The feed cylinder of a boring machine is fixed by its rear end to the inside of a thick steel plate. This part connects the two. The cylinder's axis is the datum.
- Cylinder, ISO 15552 bore 40: rear cap 52 mm square, four M6 threads 16 mm deep on a 38 mm square, centring spigot 35 mm across and 4 mm long.
- Plate: flat and closed behind the cylinder. It has 9 mm holes for M8, 49 mm to each side, 28.5 mm above and below the axis.
- Service: the cylinder must come off when bolts outside the plate are undone. No nuts inside, where hands can't reach.
- Room: 49 mm below the axis, 63 mm above.
- Force: 780 N toward the plate, 650 N away from it.
- Wood dust.
- Yearly need: 300.

The cylinder's own screws can't be reached through the closed plate, so it is first screwed to this flange on the bench. Four M8 bolts from outside then hold the flange, in threads cut in it.

The thickness of 12.7 mm serves both sets. It gives M8 about one and a half diameters of thread. The M6 heads sink 6.5 mm into the side facing the plate, which leaves 6.2 mm under them and lets the flange lie flat.

When the cylinder returns, it pulls the flange's middle away from the plate. Each side bends with 325 N × 30 mm = 9.8 N·m, and beside the spigot hole 42.8 mm of width remains: 9,800 / (42.8 × 12.7² / 6) is about 9 MPa.

The outline, 120 × 78 mm, leaves over 6 mm of steel outside each M8 thread. The 35.2 mm hole centres the spigot.

S235 plate is laser-cut, then drilled, counterbored and tapped on the mill, and blackened.

CAD program (OpenSCAD, mm):

```openscad
// Cylinder flange. The cylinder's axis is z and points from the plate to the cylinder; z = 0 is the face on the plate, and x is up in the machine.

$fn = 96;

CLEAR_M6 = 6.6;
SINK_M6 = [11, 6.5];
SPIGOT_PLAY = 0.2;
FEED_BOLTS = [57, 98];
FEED_BOLT_D = 8;
FEED_FLANGE_W = 120;
FEED_FLANGE_H = 78;
FEED_FLANGE_T = 12.7;
FEED_FLANGE_R = 6;
FEED_SPIGOT_D = 35;
FEED_SQUARE = 38;

eps = 0.01;

function corners(length, width) =
    [for (u = [-length / 2, length / 2], v = [-width / 2, width / 2]) [u, v]];

module oblong(length, width, r) {
    offset(r = r)
        square([length - 2 * r, width - 2 * r], center = true);
}

// A hole up from the face at z = 0.
module drill(places, d, depth) {
    for (at = places)
        translate([at[0], at[1], -eps])
            cylinder(d = d, h = depth + eps);
}

screws = corners(FEED_SQUARE, FEED_SQUARE);  // ISO mounting 40

difference() {
    linear_extrude(FEED_FLANGE_T)
        oblong(FEED_FLANGE_H, FEED_FLANGE_W, FEED_FLANGE_R);
    drill(corners(FEED_BOLTS[0], FEED_BOLTS[1]), FEED_BOLT_D, FEED_FLANGE_T + eps);
    drill(screws, CLEAR_M6, FEED_FLANGE_T + eps);
    drill(screws, SINK_M6[0], SINK_M6[1]);
    drill([[0, 0]], FEED_SPIGOT_D + SPIGOT_PLAY, FEED_FLANGE_T + eps);
}
```
